Beside the faucet of a toy sink stands a tap handle that a child turns without end. Sizes in mm, from its axis and the worktop's upper face.
- It turns in a 12 mm hole through 28 of wood: the 9 mm worktop and a 19 mm block glued under it.
- Below the block, a coil spring 12.5 inside, fitted 7 long, pulls it down with 9.5 N. The spring bears on a 20 mm washer, 1.2 thick, held to the handle by a 3.5 × 22 screw.
- It must stay where it is left and turn with less than 10 N at the rim.
- The sink's rim is 21 in front of the axis. The spout swings over at a height of 54.
- It must stand a 90 N pull in any direction.
- Dry use, safe for three-year-olds; 5,000 a year.

Handle and stem are turned in one piece from beech, grain along the axis. An upward pull comes on the screw alone, whose hold in end grain is to be tested.

The stem is 11.7 across, 0.3 less than its hole. It is 35 long: 28 of bearing and 7 for the spring, so the washer clamps on the stem's end and the spring always gets its set length. A 2.5 mm pilot, 21.8 deep, takes the screw along the axis.

The head is 23 across and 30 tall, clear of the sink's rim and under the spout. Friction beneath it is 9.5 × 0.35 × 9 mm = 0.03 N m, which holds the setting. At the rim that is under 3 N, and the spring's own drag adds 2 N at most.

A 90 N sideways pull at the top bends the stem where it enters the worktop: 90 × 30 / 157 = 17 MPa, far below what beech bears. The top edge has a 1.5 mm radius and the head is painted.

The part in CadQuery (millimetres):

```python
"""Tap."""

import cadquery as cq

T = 9
EDGE_R = 1.5
STEM_HOLE = 12
STEM_PLAY = 0.3
AXLE_SCREW = 22
AXLE_PILOT = 2.5
WASHER_T = 1.2
PIVOT_SPRING_L = 7
STEM_D, AXLE_DEEP = STEM_HOLE - STEM_PLAY, AXLE_SCREW - WASHER_T + 1
RAIL_H = 19
TAP_D = 23
TAP_H = 30
FAUCET_STEM = T + RAIL_H + PIVOT_SPRING_L


result = (
    cq.Workplane("XY")
    .circle(TAP_D / 2)
    .extrude(TAP_H)
    .faces(">Z")
    .edges()
    .fillet(EDGE_R)
    .faces("<Z")
    .workplane()
    .circle(STEM_D / 2)
    .extrude(FAUCET_STEM)
    .faces("<Z")
    .workplane()
    .hole(AXLE_PILOT, AXLE_DEEP)
)
```
